- Bearing support for the hand-turned lead screws of a wafer probe station's XY stage. Heights are from the shaft's axis.
- Two places locate a screw endways: two flanged sintered bushes (6 × 10, 6 long, flange 14 × 2), one in each face, with thrust washers running on flanges flush with the block.
- The third place only steadies a shaft, with one such bush.
- Mounting plate at -27, with M4 threads 14 either side of the axis.
- The inner face also stops the stage: one slide strikes it from -14 to -8, the other from +8 upward.
- Thrust: 2 N m on a knob at its stop gives about 1.1 kN (2π × 2 / 0.002 at 18% efficiency).
- At the steady, a wall stands 10 mm ahead of the M4 threads and a deck lies at +21.
- Needed: 180 a year.

One block has to serve three places, so both faces get the same recess, 15 across and 2 deep. It sinks the bush's flange flush. A single 10 mm bore runs right through, which keeps the two bushes in line.

The block is 40 wide, 16 long and 38 high, milled from 6061 flat bar. Its top stands 11 above the axis, so the higher slide meets 3 mm of it.

Thrust tries to tip the block over its edge, 8 mm from the screws. That pulls with 1100 × 27 / 8 = 3.7 kN, or 1.86 kN on each M4. Over 8.78 mm² this is about 210 MPa, which a class 70 stainless screw stands.

The screw heads are sunk 14 deep, so M4 × 30 screws put 6 mm of thread into the plate. The counterbores still leave nearly 5 mm of wall beside the bore and the flange recess.

Black anodising covers the block except where the bushes are pressed in.

The model, in build123d:

```python
"""Locating block, about the shaft's axis: z runs along the shaft and y upward, so the faces UP and DOWN are its two ends."""

from build123d import *

UP = (0, 0, 1)
DOWN = (0, 0, -1)
RIGHT = (1, 0, 0)
BACK = (0, 1, 0)
SIDES = (1, -1)  # right, then left
CLEARANCE = {2: 2.4, 2.5: 2.9, 3: 3.4, 4: 4.5, 5: 5.5, 6: 6.6}
COUNTERBORE = {2: 4.2, 2.5: 5, 3: 6, 4: 8, 5: 10}
SCREW_RISE = 27
SUPPORT_W, SUPPORT_L, SUPPORT_TOP, SUPPORT_BOLT, SUPPORT_SINK = 40, 16, 11, 14, 14
THRUST_BUSH = (6, 10, 6, 14, 2)  # bore, outside, length, flange, its thickness; it bears the 1.1 kN of a knob forced against a stop


def facing(way, *points):
    """A place at each point, its z along way; on upright faces its y points up."""
    x_dir = RIGHT if way in (UP, DOWN) else Vector(UP).cross(Vector(way))
    return [Plane(point, x_dir, way).location for point in points]


def slab(x0, x1, y0, y1, z0, z1, mode=Mode.ADD):
    with Locations((x0, y0, z0)):
        Box(x1 - x0, y1 - y0, z1 - z0, align=Align.MIN, mode=mode)


def rod(d, z0, z1, mode=Mode.ADD):
    with Locations((0, 0, (z0 + z1) / 2)):
        Cylinder(d / 2, z1 - z0, mode=mode)


def drilled(d, depth, places):
    with Locations(*places):
        rod(d, -depth, 0, Mode.SUBTRACT)


def counterbored(m, depth, sink, places):
    drilled(CLEARANCE[m], depth, places)
    drilled(COUNTERBORE[m], sink, places)


def support_bolts(y):
    return facing(BACK, *[(side * SUPPORT_BOLT, y, 0) for side in SIDES])


def support_block(bore, recess, depth, *faces):
    """Bored right through, with a recess for a bearing's flange in each of the faces."""
    half = SUPPORT_L / 2
    with BuildPart() as block:
        slab(-SUPPORT_W / 2, SUPPORT_W / 2, -SCREW_RISE, SUPPORT_TOP, -half, half)
        rod(bore, -half, half, Mode.SUBTRACT)
        for face in faces:
            drilled(recess, depth, facing(face, Vector(face) * half))
        counterbored(4, SCREW_RISE + SUPPORT_TOP, SUPPORT_SINK, support_bolts(SUPPORT_TOP))
    return block.part


_, outside, _, flange, lip = THRUST_BUSH

result = support_block(outside, flange + 1, lip, UP, DOWN)
```
